- Soft hand grip for the end of a steel handle on a tube bender.
- The handle is a 17 mm tube with its end edge chamfered 0.3 mm. The grip covers its last 97 mm, over a short knurl, and closes the open end.
- The user pulls across it with up to 200 N, often in oily or wet gloves, and it must not slide off.
- The two grips of a tool pass each other in use, with their axes about 51 mm apart at the nearest; stay under 30 mm diameter to leave room for the fingers.
- It is fitted by hand, as the last step of assembly.
- 16,000 a year, two per tool.

Oily gloves call for a soft surface with shape to it, and 16,000 a year pays for a mould. The grip is TPE, injection moulded in two halves over a core that draws out of the mouth.

The bore is 16.2 mm, so the 17 mm handle stretches it by about 5%. That stretch and the knurl hold it on, without glue.

Outside it is a barrel, 24 mm at the middle and 21.6 mm near the ends, with a flared mouth and end to stop the hand sliding off. Ten lengthwise flutes, 1 mm deep at the middle, give the glove an edge. They are shallow enough for the soft material to spring out of the mould. The wall stays between about 2.7 and 3.9 mm along the handle, so it cools evenly.

The closed end is 3 mm thick. A 1.5 mm hole in it lets the trapped air out during fitting, and stands 5 mm off centre to leave the middle for the gate.

The part in CadQuery (millimetres):

```python
"""Grip."""

import cadquery as cq

HANDLE_D = 17
GRIP_L, GRIP_D, GRIP_CAP, GRIP_DOME = 100, 24, 3, 1.5
GRIP_MOUTH, GRIP_WAIST, GRIP_NECK, GRIP_KNOB = (2, 11.5), (5, 10.8), (89, 10.8), (92, 11.8)
GRIP_BARREL = [(22, 11.8), (45, GRIP_D / 2), (68, 11.8)]
GRIP_BORE = HANDLE_D - 0.8  # stretched on
VENT_D, VENT_AT = 1.5, 5  # lets the air out as it is pushed on
FLUTES, FLUTE_R, FLUTE_DEEP = 10, 1.5, 1

r, end = GRIP_D / 2, GRIP_L - GRIP_DOME

# the dome is part of a sphere centred on the axis
dome_r = (GRIP_KNOB[1] ** 2 + GRIP_DOME**2) / (2 * GRIP_DOME)
dome_y = GRIP_KNOB[1] / 2
dome_mid = (GRIP_L - dome_r + (dome_r**2 - dome_y**2) ** 0.5, dome_y)

outline = (
    cq.Workplane("XY")
    .moveTo(0, GRIP_BORE / 2)
    .lineTo(0, GRIP_MOUTH[1])
    .lineTo(*GRIP_MOUTH)
    .spline([GRIP_WAIST], tangents=[(1, -0.5), (1, 0)], includeCurrent=True)
    .spline([*GRIP_BARREL, GRIP_NECK], tangents=[(1, 0), (1, 0)], includeCurrent=True)
    .lineTo(*GRIP_KNOB)
    .lineTo(end, GRIP_KNOB[1])
    .threePointArc(dome_mid, (GRIP_L, 0))
    .lineTo(GRIP_L - GRIP_CAP, 0)
    .lineTo(GRIP_L - GRIP_CAP, GRIP_BORE / 2)
    .close()
)

section = (
    cq.Sketch()
    .face(outline.val())
    .vertices(cq.NearestToPointSelector((end, GRIP_KNOB[1], 0)))
    .fillet(2)
    .reset()
    .vertices(cq.NearestToPointSelector((0, GRIP_MOUTH[1], 0)))
    .fillet(0.8)
    .reset()
    .clean()
)

grip = cq.Workplane("XY").placeSketch(section).revolve(360, (0, 0, 0), (1, 0, 0))

flutes = (
    cq.Workplane("YZ", origin=(GRIP_WAIST[0], 0, 0))
    .polarArray(r - FLUTE_DEEP + FLUTE_R, 180 / FLUTES, 360, FLUTES)
    .circle(FLUTE_R)
    .extrude(GRIP_NECK[0] - GRIP_WAIST[0])
)

vent = (
    cq.Workplane("YZ", origin=(GRIP_L, VENT_AT, 0))
    .circle(VENT_D / 2)
    .extrude(-2 * GRIP_CAP)
)

result = grip.cut(flutes).cut(vent)
```
